- Carries one free-running track wheel, overhung from a 3 mm side plate.
- Datum: the plate's outer face; distances run outward.
- Plate: a 3.4 mm hole or slot, reached by a screw from inside. In the slot the axle is slid to tension the track, then clamped.
- Wheel: two ball bearings, 4 mm bore, inner rings 4.8 mm across. Their outermost faces lie at 15.4 and 37.6 mm, the wheel's middle at 26.5 mm.
- The wheel must come off outward without disturbing the plate joint.
- Load: 15 N across the axle at the wheel's middle, plus 12 N sideways at the floor, 28.8 mm below the axle, when the robot turns.
- Dry, dusty floors. 8,000 a year.

A turned stainless pin gives the bearing fit, the shoulder and both threads in one piece, and needs no plating against rust.

The body is 6 mm across, so it clamps squarely over the 3.4 mm slot, with an M3 thread 7 mm deep for the screw from inside. At 15.4 mm it steps down to a 3.99 mm journal, a slip fit in the bearings. The shoulder is chamfered to 4.8 mm so that it touches only the inner ring.

The journal is 22.6 mm long against 22.2 mm over the bearings. A washer and M2 screw in the outer end therefore keep the wheel on with 0.4 mm of float and never squeeze the bearings.

At the shoulder, 15 N × 11.1 mm + 12 N × 28.8 mm on the 3.99 mm journal gives 82 MPa. At the plate, where the first lever is 26.5 mm, a 6 mm section with a 3 mm hole sees 37 MPa. Both are well below the yield of 303.

The part in build123d (millimetres):

```python
"""Axle."""

import math
from build123d import *

M2, M3, M4 = 2, 3, 4
TAP_DRILL = {M2: 1.6, M3: 2.5, M4: 3.3}
DRILL_POINT = 118
LEAD_IN = 0.3
WHEEL_Y = 70.5
DISC_T = 2
WHEEL_GAP = 17
BEARING_BORE = 4
FLANGE_W = 0.6
INNER_RING_D = 4.8
WHEEL_HALF = WHEEL_GAP / 2 + DISC_T
FRAME_W = 136
SHEET_T = 3
BRACKET_W = 31
BRACKET_WALLS = (SHEET_T, 4)
BRACKET_Y = FRAME_W / 2 - BRACKET_W
PLATE_Y = BRACKET_Y + BRACKET_WALLS[1]
AXLE_D, JOURNAL_D, AXLE_FLOAT, AXLE_CHAMFER = 6, BEARING_BORE - 0.01, 0.4, 0.15
AXLE_SHOULDER = WHEEL_Y - WHEEL_HALF - FLANGE_W - PLATE_Y - SHEET_T
AXLE_L = AXLE_SHOULDER + 2 * (WHEEL_HALF + FLANGE_W) + AXLE_FLOAT
AXLE_THREADS = {M3: (LEAD_IN, 7, 9), M2: (0.2, 4.8, 6.2)}  # lead-in, depth of thread and of hole


def tapped(d, lead_in, thread, drilled):
    """The room of a blind tapped hole that runs down from z = 0: lead-in, thread, core hole and drill point."""
    core = TAP_DRILL[d] / 2
    with BuildPart(mode=Mode.PRIVATE) as hole:
        with BuildSketch(Plane.XZ):
            Polygon((0, 0), (d / 2 + lead_in, 0), (d / 2, -lead_in), (d / 2, -thread), (core, -thread), (core, -drilled), (0, -drilled - core / math.tan(math.radians(DRILL_POINT / 2))), align=None)
        revolve(axis=Axis.Z)
    return hole.part


def axle_profile():
    """(radius, z) from the side plate outward. The shoulder is chamfered so that it touches the bearing's inner ring only."""
    r, land, j, c = AXLE_D / 2, INNER_RING_D / 2, JOURNAL_D / 2, AXLE_CHAMFER
    return [(r - c, 0), (r, c), (r, AXLE_SHOULDER - r + land), (land, AXLE_SHOULDER), (j, AXLE_SHOULDER), (j, AXLE_L - c), (j - c, AXLE_L)]


with BuildPart() as axle:
    with BuildSketch(Plane.XZ):
        Polygon((0, 0), *axle_profile(), (0, AXLE_L), align=None)
    revolve(axis=Axis.Z)
    with Locations(Rot(180, 0, 0)):
        add(tapped(M3, *AXLE_THREADS[M3]), mode=Mode.SUBTRACT)
    with Locations((0, 0, AXLE_L)):
        add(tapped(M2, *AXLE_THREADS[M2]), mode=Mode.SUBTRACT)

result = axle.part
```
